In a hand prosthesis, a button on the back must free two ratchet pawls. The button moves down, but the pawls' tails have to go up. This part turns one motion into the other.

Datum: where the stud's axis leaves the wrist; x to the forearm, z to the back.
- Pivot: 2 mm pin across the hand at x -53, z 12.2, between plates 5.44 mm apart.
- Button: a flat underside at z 14.7, from x -62.3, where the hinge's eye ends, to -57.2. It turns down 14 degrees about x -64.7, z 15.5.
- Pawls: side by side, 5.1 mm over both, turning about x -40.5, z 10. Their tails reach back to x -49.1, underside at z 10.2 when engaged.
- Guide pin: 2.5 mm, across the hand; it slides between the plates under this part, at z 6.3, from x -60.3 to -43.5.
- Both must lift at least 5.6 degrees, together.
- The button may get 60 N, 17 mm from its hinge.
- 150 needed yearly, for 100,000 releases.

It is a see-saw, flat in profile, so I laser-cut it from 4.76 mm plate of 420 stainless, which spans nearly both pawls and leaves 0.34 mm a side between the plates. The pivot is drilled; then the piece is hardened and tumbled, as both ends rub.

A round crown of 3 mm radius, 6.4 mm from the pivot toward the fingers, slides under the button's flat. On the other side an arm drops to a knee and runs toward the forearm under the tails, ending in a toe of 0.9 mm radius, 4.8 mm beyond the pivot. The full button stroke turns the lever almost 14 degrees and raises the toe about 1.2 mm. The first 0.25 mm is free play, and the pawls need 7.7 x tan 5.6° = 0.75 mm more. They lift about 7.8 degrees, as the toe also moves toward their pivot.

A 60 N push gives 60 x 17 / 5.3 = 190 N on the crown and about 256 N on the toe. At the knee, 2.2 mm deep and 3.8 mm from the toe, that bends the steel to about 250 MPa.

The height of knee and toe gives the lever free play at rest. The crown lies only 0.02 mm under the flat, so a button printed 0.2 mm low raises the arm by 0.2 x 3.9 / 6.4 = 0.12 mm where the tails end. The arm's top lies at z 10.01 there, 0.19 mm under the tails, and the pawls still bite fully. With knee and toe 0.2 mm higher it would reach z 10.21, against the tails' 10.2, and such a button would hold the pawls up. The knee clears the guide pin by 0.45 mm.

The model, in CadQuery:

```python
"""Release lever. A see-saw: the button presses its crown, and its toe lifts both pawls' tails.

Drawn lying flat: X is the hand's x, Y is the hand's z, and Z runs across the hand from one face of the plate.
"""

import math
import cadquery as cq

PIN = 2
RUN = 0.1  # play of a pin in a drilled running hole
LEVER_AT = (-53, 12.2)
LEVER_HUB = 2.2
LEVER_WIDTH = 4.76
CROWN_AT, CROWN_R, LEVER_KNEE, LEVER_TOE, TOE_R = (-59.4, 11.7), 3, (-52, 9.1), (-48.2, 9.05), 0.9  # knee and toe lie low enough to leave 0.19 free under the engaged pawls' tails


def polar(centre, radius, angle):
    return (centre[0] + radius * math.cos(math.radians(angle)), centre[1] + radius * math.sin(math.radians(angle)))


def heading(a, b):
    return math.degrees(math.atan2(b[1] - a[1], b[0] - a[0]))


def disc(centre, diameter):
    return cq.Workplane("XY").moveTo(*centre).circle(diameter / 2).extrude(LEVER_WIDTH)


def shape(*corners):
    return cq.Workplane("XY").polyline(corners).close().extrude(LEVER_WIDTH)


def arm(a, ra, b, rb):
    """Two circles and the web between their tangents."""
    way, spread = heading(a, b), math.degrees(math.acos((ra - rb) / math.dist(a, b)))
    return (
        cq.Workplane("XY")
        .moveTo(*polar(a, ra, way - spread))
        .lineTo(*polar(b, rb, way - spread))
        .threePointArc(polar(b, rb, way), polar(b, rb, way + spread))
        .lineTo(*polar(a, ra, way + spread))
        .threePointArc(polar(a, ra, way + 180), polar(a, ra, way - spread))
        .close()
        .extrude(LEVER_WIDTH)
    )


front, root = polar(CROWN_AT, 2, 150), polar(LEVER_AT, LEVER_HUB - 0.2, 225)

result = (
    disc(CROWN_AT, 2 * CROWN_R)
    .intersect(shape(front, (front[0], 20), (LEVER_AT[0], 20), root))
    .union(shape(root, polar(LEVER_AT, LEVER_HUB - 0.2, 145), polar(CROWN_AT, CROWN_R - 0.1, 35), front))
    .union(arm(LEVER_AT, LEVER_HUB, LEVER_KNEE, 1.1))
    .union(arm(LEVER_KNEE, 1.1, LEVER_TOE, TOE_R))
    .cut(disc(LEVER_AT, PIN + RUN))
)
```
